A toy drone's camera needs a neat surround, matching the white shells, where its lens looks out of the nose. Take the front face of the camera block as zero, on the lens axis, forward positive, mm.

The lens barrel is 3.8 across and stands out to 4.3. The nose has a round opening of 6.0, split across its middle between two shells that close on the surround. Their wall has a flat inner face at 1.9, 10.4 wide, and their outer face is at 3.4. A circuit board comes forward to 0.7 on both sides of the lens.

The surround must not fall out forward or hide the lens, and no mark of its making may show. It carries no load beyond a fingertip's touch. Indoor and fair-weather use; 200,000 a year.

A tube with two ears does this. The tube is 5.8 across at its widest, which leaves 0.1 all round in the opening, and its bore, 4.0 at the front, clears the lens by the same amount. With the draft, that makes the wall 0.85 to 0.88, which still fills over so short a way. It runs from the camera block to 3.9, so it stands 0.5 out of the nose while the lens still leads it by 0.4.

The ears span 8.4 and are 1.8 high. They lie from 0.95 to 1.9: their front faces bear on the inside of the nose wall, so the bezel cannot come out forward, and their backs clear the board by 0.25.

I injection mould it in white ABS, parted at the ears' face and gated on an ear, where the shells hide the mark. The front rim is rounded by 0.3, and a small lead-in at the back of the bore guides it over the lens.

Without draft, the tube, its bore and the ears' edges would drag in the mould and could scuff the rim that shows. So they have half a degree: the bore is 4.0 at the front and widens by 0.06 on its way back to the lead-in, the outside narrows from 5.8 at the ears' front face to 5.77 at both ends, and the ears' edges narrow toward the back.

The model, in build123d:

```python
"""Lens bezel. Along z, from its back at z = 0 to its front."""

from build123d import *

WALL = 0.95                    # a little over the least that fills in ABS
PLAY = 0.1
LEAD_IN = 0.3
NOSE_SEAT = -13.5
CAMERA_FRONT = -11.6
BEZEL_D, BEZEL_FRONT, BEZEL_EARS, BEZEL_EAR_HEIGHT = 5.8, -15.5, 8.4, 1.8
LENS_D = 3.8
DRAFT, LEAN = 0.5, 0.0087      # in degrees, and in mm a side for each mm of depth


def spun(profile, start=0, end=360):
    """A profile of (radius, z) revolved about z."""
    with BuildPart() as part:
        with BuildSketch(Plane.XZ.rotated((0, 0, start))):
            Polygon(*profile, align=None)
        revolve(axis=Axis.Z, revolution_arc=end - start)
    return part.part


length, ears, r = CAMERA_FRONT - BEZEL_FRONT, CAMERA_FRONT - NOSE_SEAT, BEZEL_D / 2
with BuildPart() as bezel:
    with BuildSketch(Plane.XY.offset(ears)):              # the mould parts here, and the outside narrows both ways
        Rectangle(BEZEL_EARS, BEZEL_EAR_HEIGHT)
    extrude(amount=-WALL)
    draft(bezel.faces().filter_by(Axis.Z, reverse=True), Plane((0, 0, ears), z_dir=(0, 0, -1)), DRAFT)
    add(spun([(0, 0), (r - ears * LEAN, 0), (r, ears), (r - (length - ears) * LEAN, length), (0, length)]))
    fillet(bezel.faces().sort_by(Axis.Z)[-1].edges(), LEAD_IN)
    bore = LENS_D / 2 + PLAY                              # at the front; it widens toward the back
    add(spun([(0, 0), (bore + 0.2, 0), (bore + (length - LEAD_IN) * LEAN, LEAD_IN), (bore, length), (0, length)]), mode=Mode.SUBTRACT)

result = bezel.part
```
